The last moving housing of a small robot arm nods in a fork and contains the motor that turns the tool. Origin at the wrist centre, x to the tool, y along the nodding axis.
- Fork: cheeks at y = ±29. Two rubber tubes, 14 mm across, cross it 52.4 mm from the axis; the rear must swing past them.
- Nodding gear, plus side: output face at y = 23, 36 mm across, six M3 on 22 mm; 17 N m peak.
- Minus side: ball bearing 30 x 42 x 7 mm, outer face at y = -28. The motor's leads leave through it.
- Tool motor: 28 mm square, 36 mm over its corners, from x = 35 back to -37. Its leads come out backward beside it through a gland, up to 20 mm from the x axis.
- Motor plate: seat at x = 37, pilot 40 x 2 mm, six M3 on 46 mm.
- Zero notch, 120°, floor at (31, -26, 0).
- 1,500 a year.

The rubber tubes leave 52.4 - 7 = 45.4 mm of swing. A square-ended tail would reach 48 mm and hit them, so the tail is rounded at 16 mm and swings at 44 mm.

The body is a barrel, 55 mm at the nose and 47 mm at the tail, with a 38 mm room that clears the motor's corners by 1 mm. A gravity die with a sand core forms it in A356. A contractor does the T6, and the seats are then milled.

Gear and bearing faces lie at y = 25 and -28, inside the fork. Six M3 at 3.5 kN on the output hold 6 x 3,500 x 0.12 x 0.011 = 28 N m against 17. An 11 mm groove along the room lets gland and leads slide in with the motor; ahead of the bearing 5.5 mm of wall remains outside it, and 4 mm under the zero notch. It nicks the inner end of the bearing's seat, 1 mm deep and 6 mm wide; the ring still sits on the rest of the shoulder. Behind the bearing's seat a 36 mm way opens into the room, so that the leads can leave along the axis.

The model, in CadQuery:

```python
"""Wrist body."""

import math
import cadquery as cq

STOCK = 1.5
DRAFT = 2
LEAD_IN = 0.5
BEARING_PRESS = 0.012  # N7 seats and k5 journals
NOTCH_BELOW = 12
NOTCH_L = 5
NOTCH_ANGLE = 120
NOTCH_CUTTER = 8
WRIST_SEAM = 38
A5_GAUGE = (31, -WRIST_SEAM, 0)
HAND_D, HAND_TAIL_D, HAND_TAIL, HAND_ROOM_D, HAND_HUB_D, HAND_HALF = 55, 47, -43, 38, 50, 28
HAND_TAIL_R, HAND_ROOM_R = 16, 10
A6_OUTLET = (16, -16.5, 0)
LEAD_GROOVE_D = 11
A5_OUT_D, A5_OUT_PCD, A5_OUT_COUNT = 36, 22, 6
A6_LENGTH, A6_PCD, A6_COUNT = 23, 46, 6
SCREW, SCREW_PITCH, SCREW_CLEARANCE = 3, 0.5, 3.4
PILOT = 2
MOTOR_FLANGE = 5
BEARING_D, BEARING_WIDTH = 42, 7
A5_OUT, A6_OUT = 23, 65
OUT_WALL = 4

nose = A6_OUT - A6_LENGTH - MOTOR_FLANGE


def boss(d, y, out, length, draft=DRAFT):
    """A round boss that is d across at its face and widens behind it."""
    end_r = d / 2 + length * math.tan(math.radians(draft))
    return cq.Workplane(obj=cq.Solid.makeCone(d / 2, end_r, length, cq.Vector(0, y, 0), cq.Vector(0, -out, 0)))


def turned(points, axis):
    """A profile in the XY plane, turned about an axis through the origin."""
    return cq.Workplane("XY").polyline(points).close().revolve(360, (0, 0, 0), axis)


# barrel and hubs
barrel = (
    cq.Sketch()
    .polygon([
        (HAND_TAIL, 0),
        (HAND_TAIL + 1, HAND_TAIL_D / 2),
        (15, HAND_D / 2),
        (nose, HAND_D / 2),
        (nose, 0),
        (HAND_TAIL, 0),
    ])
    .vertices(cq.selectors.BoxSelector((HAND_TAIL - 1, 1, -1), (20, HAND_D, 1)))
    .fillet(HAND_TAIL_R)
)
outer = (
    cq.Workplane("XY")
    .placeSketch(barrel)
    .revolve(360, (0, 0, 0), (1, 0, 0))
    .union(boss(HAND_HUB_D - 1, -HAND_HALF, -1, 22))
    .union(boss(43, A5_OUT + PILOT + 2, 1, 18))
)

# room for the motor
room = (
    cq.Workplane("YZ", origin=(HAND_TAIL + 5, 0, 0))
    .circle(HAND_ROOM_D / 2)
    .extrude(85)
    .faces("<X")
    .edges()
    .fillet(HAND_ROOM_R)
)

# gear side
gear_side = cq.Workplane("XZ", origin=(0, A5_OUT + PILOT, 0)).rect(100, 100).extrude(-20)

# pockets
bearing_floor = -HAND_HALF + BEARING_WIDTH
cable_way = cq.Workplane("XZ", origin=(0, bearing_floor + 16, 0)).circle((BEARING_D - 6) / 2).extrude(17)
screw_face = cq.Workplane("XZ", origin=(0, A5_OUT - OUT_WALL, 0)).circle(15).extrude(8)
lead_groove = cq.Workplane("YZ", origin=A6_OUTLET).circle(LEAD_GROOVE_D / 2).extrude(nose - A6_OUTLET[0] + 1)

# seats
pilot_r = A5_OUT_D / 2
output_pilot = turned(
    [
        (0, A5_OUT),
        (pilot_r, A5_OUT),
        (pilot_r, A5_OUT + PILOT - LEAD_IN),
        (pilot_r + LEAD_IN, A5_OUT + PILOT),
        (0, A5_OUT + PILOT),
    ],
    (0, 1, 0),
)
bearing_r = (BEARING_D - BEARING_PRESS) / 2
support_bearing = turned(
    [
        (0, bearing_floor),
        (bearing_r, bearing_floor),
        (bearing_r, -HAND_HALF + LEAD_IN),
        (bearing_r + LEAD_IN, -HAND_HALF),
        (0, -HAND_HALF),
    ],
    (0, 1, 0),
)
plate_r = (HAND_ROOM_D + 2) / 2
motor_plate_pilot = turned(
    [
        (nose - 3, 0),
        (nose - 3, plate_r),
        (nose - LEAD_IN, plate_r),
        (nose, plate_r + LEAD_IN),
        (nose, 0),
    ],
    (1, 0, 0),
)

# The notch under the axis's cartridge
notch_depth = NOTCH_CUTTER / 2 / math.tan(math.radians(NOTCH_ANGLE / 2))
zero_notch = (
    cq.Workplane("XZ", origin=(A5_GAUGE[0], A5_GAUGE[1] + NOTCH_BELOW, 0))
    .workplane(offset=0.01 * notch_depth)
    .slot2D(NOTCH_L + 0.01 * NOTCH_CUTTER, 0.01 * NOTCH_CUTTER)
    .workplane(offset=0.99 * notch_depth)
    .slot2D(NOTCH_L + NOTCH_CUTTER, NOTCH_CUTTER)
    .loft(ruled=True)
)

# output screws
output_screws = (
    cq.Workplane("XZ", origin=(0, A5_OUT + STOCK, 0))
    .polarArray(A5_OUT_PCD / 2, 0, 360, A5_OUT_COUNT)
    .circle(SCREW_CLEARANCE / 2)
    .extrude(OUT_WALL + 2 * STOCK + 0.5)
)

# gear screws
tap_depth = 7
drill_d = SCREW - SCREW_PITCH
drill_depth = tap_depth + 1.5 * SCREW_PITCH + 0.25
tap = (
    cq.Workplane("XZ")
    .polyline([
        (0, STOCK),
        (SCREW / 2, STOCK),
        (SCREW / 2, -tap_depth),
        (drill_d / 2, -tap_depth),
        (drill_d / 2, -drill_depth),
        (0, -drill_depth - 0.3 * drill_d),
    ])
    .close()
    .revolve(360, (0, 0, 0), (0, 1, 0))
    .val()
)
gear_screws = (
    cq.Workplane("YZ", origin=(nose, 0, 0))
    .polarArray(A6_PCD / 2, 180 / A6_COUNT, 360, A6_COUNT)
    .eachpoint(lambda loc: tap.moved(loc), True)
)

result = (
    outer
    .cut(room)
    .cut(gear_side)
    .cut(cable_way)
    .cut(screw_face)
    .cut(lead_groove)
    .cut(output_pilot)
    .cut(support_bearing)
    .cut(motor_plate_pilot)
    .cut(zero_notch)
    .cut(output_screws)
    .cut(gear_screws)
)
```
